Please design the arm that carries a soldering iron out from its vertical slide. Measure left from the carriage's face, forward from the rail's centre line, and up from the row of carriage holes.

The carriage face is 30 wide. It has M4 threads at ±4.5 and 4 mm dowels at ±11, which stand out 6. The iron holder has a flat tail, 8 thick, whose underside lies at height 5. An M4 × 16 screw comes down through it at 15 left, 46 forward. A lip under the tail needs a square face to stop against at 54 forward.

The iron's axis is 47 left and 68 forward. It can be pushed up with 165 N, or 247 N with the air turned right up. A dross cup stands from 28 left when the arm is down. We build 400 machines a year, one arm in each.

A plain bar does this: 24 × 10 in section and 69 long, milled from 6061 and anodised. Its top lies at height 5 and its front end is the stop for the holder's lip. At 24 wide it keeps 4 mm from the cup.

The worst section is at the front dowel, 57 mm from the load. There 247 N gives 14 N m, and 24 × 10 with the dowel's hole sees about 36 MPa in bending and 14 MPa in torsion, far below yield.

The dowels take the twist, 247 × 68 / 22 = 760 N each, and the front one 120 N of thrust besides. Their bores are reamed 9 deep with a slip fit, so the arm still comes off.

The carriage screws, sunk 7 deep from the far edge, keep the arm from tipping: 247 N × 47 mm on a face 10 high needs 3.5 kN from each, and an M4 gives about 4.

The model, in CadQuery:

```python
"""Arm. X runs right from the carriage's face, Y rearward from the rail's centre line, and Z up from the arm's top, 5 above the row of carriage holes."""

import math
import cadquery as cq

CLEARANCE = {3: 3.4, 4: 4.5, 5: 5.5, 6: 6.6}
COUNTERBORE = {3: 6.5, 4: 8, 5: 9.5, 6: 11}
DRILL_POINT, LEAD_IN = 140, 0.4

DOWEL_SLIP = 4.03
WORK_X, WORK_Y = -80, 74  # the iron's axis, right and rearward from the middle of the machine base's front edge, as are ROD_Y and COLUMN_X
ROD_Y = 142
COLUMN_X = -4
COLUMN_T = 12
RAIL_X = COLUMN_X - COLUMN_T / 2
BLOCK_H = 13
CARRIAGE_T = 10
CARRIAGE_W = 30
CARRIAGE_X = RAIL_X - BLOCK_H
HOLDER_LIP_D = 14
HOLDER_REACH = CARRIAGE_X - CARRIAGE_T - WORK_X
HOLDER_SCREW = (32, 22)
HOLDER_SCREW_M = 4
ARM_W, ARM_T, ARM_SCREW_YS, ARM_DOWEL_YS = 24, 10, (-4.5, 4.5), (-11, 11)
ARM_SCREW_M, ARM_SCREW_SUNK = 4, 7
ARM_DOWEL_DEPTH = 9
ARM_FRONT = WORK_Y + HOLDER_LIP_D - ROD_Y


def dowel_hole(y):
    """A reamed blind hole from the carriage's face, with its lead-in and the drill's point."""
    r = DOWEL_SLIP / 2
    tip = r / math.tan(math.radians(DRILL_POINT / 2))
    return (
        cq.Workplane("XY", origin=(0, y, -ARM_T / 2))
        .polyline([
            (0, 0),
            (0, r + LEAD_IN),
            (-LEAD_IN, r),
            (-ARM_DOWEL_DEPTH, r),
            (-ARM_DOWEL_DEPTH - tip, 0),
        ])
        .close()
        .revolve(360, (0, 0), (1, 0))
    )


arm = (
    cq.Workplane("XY")
    .box(ARM_W, CARRIAGE_W / 2 - ARM_FRONT, ARM_T, centered=False)
    .translate((-ARM_W, ARM_FRONT, -ARM_T))
    # carriage screws
    .faces("<X").workplane(origin=(0, 0, -ARM_T / 2))
    .pushPoints([(y, 0) for y in ARM_SCREW_YS])
    .cboreHole(CLEARANCE[ARM_SCREW_M], COUNTERBORE[ARM_SCREW_M], ARM_SCREW_SUNK)
    # holder's thread
    .faces(">Z").workplane(origin=(0, 0, 0))
    .pushPoints([(HOLDER_SCREW[0] - HOLDER_REACH, WORK_Y + HOLDER_SCREW[1] - ROD_Y)])
    .hole(HOLDER_SCREW_M)
)

for y in ARM_DOWEL_YS:
    arm = arm.cut(dowel_hole(y))

result = arm
```
